Two a year: the part that joins an exoskeleton's ankle hinge to its foot bracket. The hinge axis is z, away from the leg, and y is up.

The upper half's face is at z = -4.5. Its stop slot lets 6 mm pins run at radius 35 between 197.5 and 342.5 degrees. The foot must swing 20 degrees either way from level.

An axle with a 27.96 mm pilot enters from the leg's side. Its 66 mm flange seats at z = -13, with six M4 screws at radius 18.5. A ring magnet, 60 × 44 × 3.5, must show its face at z = -5. An M2 screw with a 3.8 mm head, at (-15, 36), is reached through this part.

The bracket is 56 mm wide, with its face at z = -6 from y = -48 down. It has M5 threads at (±14, -56) and (0, -68). A sole plate starts at y = -82. In stance, 80 N reaches the floor at z = -90.

The axle's flange seats at z = -13 and the bracket at -6, so the part is a flat plate 7 mm thick, milled from 7075 on both faces.

- An 85 mm disc carries the hinge. A tongue 56 mm wide matches the bracket and ends at y = -81, 1 mm clear of the sole plate. Radii of 8.5 mm join the two.
- Two pins limit the swing. Each sits 20 degrees inside an end of the slot, at 217.5 and 322.5 degrees, in press-fit holes.
- The magnet lies in a groove 2.5 mm deep, which leaves it 1 mm proud as asked.
- A 4.5 mm hole lets the M2 screw's head through.
- The tongue's screws are countersunk on the leg's side, so nothing stands toward the ankle.
- The load acts 80.5 mm from the plate's middle, so bending is 80 × 0.0805 = 6.4 N m. Across the two upper countersinks 33.6 mm of width is left: 6,400 / (33.6 × 7² / 6) = 23 MPa.

The part in CadQuery (millimetres):

```python
"""Ankle disc."""

import cadquery as cq

ANKLE_Z = 100
HIP_RANGE = (-30, 115)
ANKLE_RANGE = (-20, 20)
CLEAR = {2: 2.2, 3: 3.4, 4: 4.5, 5: 5.5}
SUNK_HEAD = 2.24  # ISO 10642, in diameters
LEAD_IN = 0.5
PIN_GRIP = 0.02
DRUM_D = 85
HALF = 13
DISC_FACE = -6
LUG_ROOT = 44
CORNER_R = 8.5
PILOT_D = 28
FLANGE_SCREWS = (18.5, 6)  # radius and count
STOP_R = 35
STOP_PIN = (6, 12)
STOP_ARC = (HIP_RANGE[1] - HIP_RANGE[0]) / 2
ANKLE_PINS = (270 + STOP_ARC - ANKLE_RANGE[1], 270 - STOP_ARC - ANKLE_RANGE[0])
MAGNET, MAGNET_SUNK = (44, 60, 3.5), 2.5
BAY_Y = 30.5
BOARD_X = -3.7
BOARD_HOLE = (-11.3, -5.5)
FOOT_W = 56
SOLE_PLATE_Z = 13
SOLE_PLATE_T = 5
FOOT_Z = SOLE_PLATE_Z + SOLE_PLATE_T
TONGUE_SCREWS = ((-14, 44), (14, 44), (0, 32))
BOARD_SCREW = (BOARD_X + BOARD_HOLE[0], BAY_Y - BOARD_HOLE[1])

thickness = HALF + DISC_FACE
tongue = ANKLE_Z - FOOT_Z - 1

# Drum and tongue, with the corners between them rounded
disc = (
    cq.Workplane("XY", origin=(0, 0, -HALF))
    .circle(DRUM_D / 2)
    .extrude(thickness)
    .moveTo(0, -tongue / 2)
    .rect(FOOT_W, tongue)
    .extrude(thickness)
    .edges("|Z")
    .edges(cq.selectors.BoxSelector((-FOOT_W, -LUG_ROOT, -HALF - 1), (FOOT_W, -1, 0)))
    .fillet(CORNER_R)
)

# Flange threads, stop pin holes, the way to the board's screw and the magnet groove
disc = (
    disc.copyWorkplane(cq.Workplane("XY", origin=(0, 0, DISC_FACE)))
    .polarArray(FLANGE_SCREWS[0], 0, 360, FLANGE_SCREWS[1])
    .hole(4)
    .polarArray(STOP_R, ANKLE_PINS[1], ANKLE_PINS[0] - ANKLE_PINS[1], 2)
    .hole(STOP_PIN[0] - PIN_GRIP)
    .pushPoints([BOARD_SCREW])
    .hole(CLEAR[4])
    .pushPoints([(0, 0)])
    .circle(MAGNET[1] / 2 + 0.1)
    .circle(MAGNET[0] / 2 - 0.1)
    .cutBlind(-MAGNET_SUNK)
)

# Pilot bore with a lead-in and countersunk tongue screws, from below (y points to the foot)
below = cq.Plane(origin=(0, 0, -HALF), xDir=(1, 0, 0), normal=(0, 0, -1))
disc = (
    disc.copyWorkplane(cq.Workplane(below))
    .pushPoints([(0, 0)])
    .cskHole(PILOT_D, PILOT_D + 2 * LEAD_IN, 90)
    .pushPoints([(x, ANKLE_Z - z) for x, z in TONGUE_SCREWS])
    .cskHole(CLEAR[5], SUNK_HEAD * 5, 90)
)

result = disc
```
